A sprung flap at a stacker's fork heel senses the pallet. Each end of its bent sheet needs a side piece that hangs it on a pivot pin and limits its swing. All positions are from the pivot's axis, ahead meaning toward the pallet.
- Pivot pin and stop pin are both 8 mm; the stop pin is 1 behind and 57 below.
- The sheet's front face leans 30 degrees, its lower end ahead, and passes 9 mm in front of the pivot. It starts 13 above and meets a vertical part 51 ahead, which ends 103 below.
- The flap swings back 30 degrees until its face is upright.
- A carriage plate stands 46 behind.
- Between sheet end and fixed block are 8 mm sideways, which must also take washers.
- The spring is the only load; blocks stop the pallet.
- Yearly need: 300.

Both jobs, hinge and stop, fit in one flat piece. It is laser-cut from 4 mm S235 and welded to the end of the sheet. Half of the 8 mm sideways room is left for washers.

An 8.3 mm hole takes the pivot pin. The stop pin runs in a curved slot of the same width, at 57 mm radius and 30 degrees long, so one pin ends the swing both ways. The front edge follows the sheet's face, slope and foot, which gives the weld a full-length seat.

The rear edge runs straight down, 11 mm behind the pivot, and then slants forward to the foot. With the flap folded back, this leaves about 4 mm to the carriage plate. A square lower corner would swing to about 61 mm behind the pivot and hit the plate at 46.

CAD program (build123d, mm):

```python
"""Flap cheek. x runs ahead and z up, from the truck's origin: the pivot's axis is at x = 306, z = 209. y = 0 is the middle of the thickness."""

import math
from build123d import *

CUT = Mode.SUBTRACT
WAY = {"+x": (1, 0, 0), "-x": (-1, 0, 0), "+y": (0, 1, 0), "-y": (0, -1, 0), "+z": (0, 0, 1), "-z": (0, 0, -1)}
STOP_X = 316
FLAP_PIVOT = (306, 209)
FLAP_LEAN = 30
FLAP_SLOPE = 96
FLAP_FOOT = 106
FLAP_T = 3
FLAP_SWING = FLAP_LEAN  # it folds flat between the blocks that stop the pallet
FLAP_STOP = (305, 152)
FLAP_CHEEK_T = 4


def at(x, y, z, way="+z"):
    """A place whose own z points the given way."""
    return Plane((x, y, z), x_dir=(0, 1, 0) if way[1] == "x" else (1, 0, 0), z_dir=WAY[way]).location


def point(axis, along, place):
    """The point at a place, given in the two other coordinates, along an axis."""
    k = "xyz".index(axis)
    return (*place[:k], along, *place[k:])


def about(middle, size):
    return middle - size / 2, middle + size / 2


def rounds(d, axis, span, places=((0, 0),), mode=Mode.ADD):
    with Locations(*(at(*point(axis, sum(span) / 2, place), "+" + axis) for place in places)):
        Cylinder(d / 2, abs(span[1] - span[0]), mode=mode)


def holes(d, axis, span, places=((0, 0),)):
    rounds(d, axis, span, places, CUT)


def outline(points, plane=Plane.XY, radius=0):
    with BuildSketch(plane) as sketch:
        clockwise = sum(a[0] * b[1] - b[0] * a[1] for a, b in zip(points, [*points[1:], points[0]])) < 0
        Polygon(*(points[::-1] if clockwise else points), align=None)
        if radius:
            fillet(sketch.vertices(), radius)
    return sketch.sketch


def across(y):
    """The x-z plane at y; extrusions from it run toward -y."""
    return Plane.XZ.offset(-y)


def plate(sketch, thickness, way, mode=Mode.ADD):
    extrude(sketch, thickness, dir=WAY[way], mode=mode)


def on_flap(down, behind):
    """x and z of a point so far down the flap's sloping face and behind it; the pivot is 10 down and 9 behind."""
    sin, cos = math.sin(math.radians(FLAP_LEAN)), math.cos(math.radians(FLAP_LEAN))
    return FLAP_PIVOT[0] + (down - 10) * sin - (behind - 9) * cos, FLAP_PIVOT[1] - (down - 10) * cos - (behind - 9) * sin


FLAP_KNEE = on_flap(FLAP_SLOPE, FLAP_T / 2)

arm, front, span = Vector(FLAP_STOP) - Vector(FLAP_PIVOT), FLAP_KNEE[0] + FLAP_T / 2, about(0, FLAP_CHEEK_T)
back = FLAP_PIVOT[0] - 11
with BuildPart() as part:
    points = [on_flap(0, 0), on_flap(FLAP_SLOPE + 0.4, 0), (front, FLAP_FOOT), (STOP_X + 2, FLAP_FOOT), (back, FLAP_STOP[1] - 8), (back, FLAP_PIVOT[1] + 8)]
    plate(outline(points, across(span[1])), FLAP_CHEEK_T, "-y")
    holes(8.3, "y", span, [FLAP_PIVOT])
    with BuildSketch(Plane.XZ):  # the stop pin ends the swing both ways
        SlotArc(Edge.make_three_point_arc(*(Vector(FLAP_PIVOT) + arm.rotate(Axis.Z, a) for a in (0.1, FLAP_SWING / 2, FLAP_SWING - 0.1))), 8.3)
    extrude(amount=FLAP_CHEEK_T, both=True, mode=CUT)

result = part.part
```
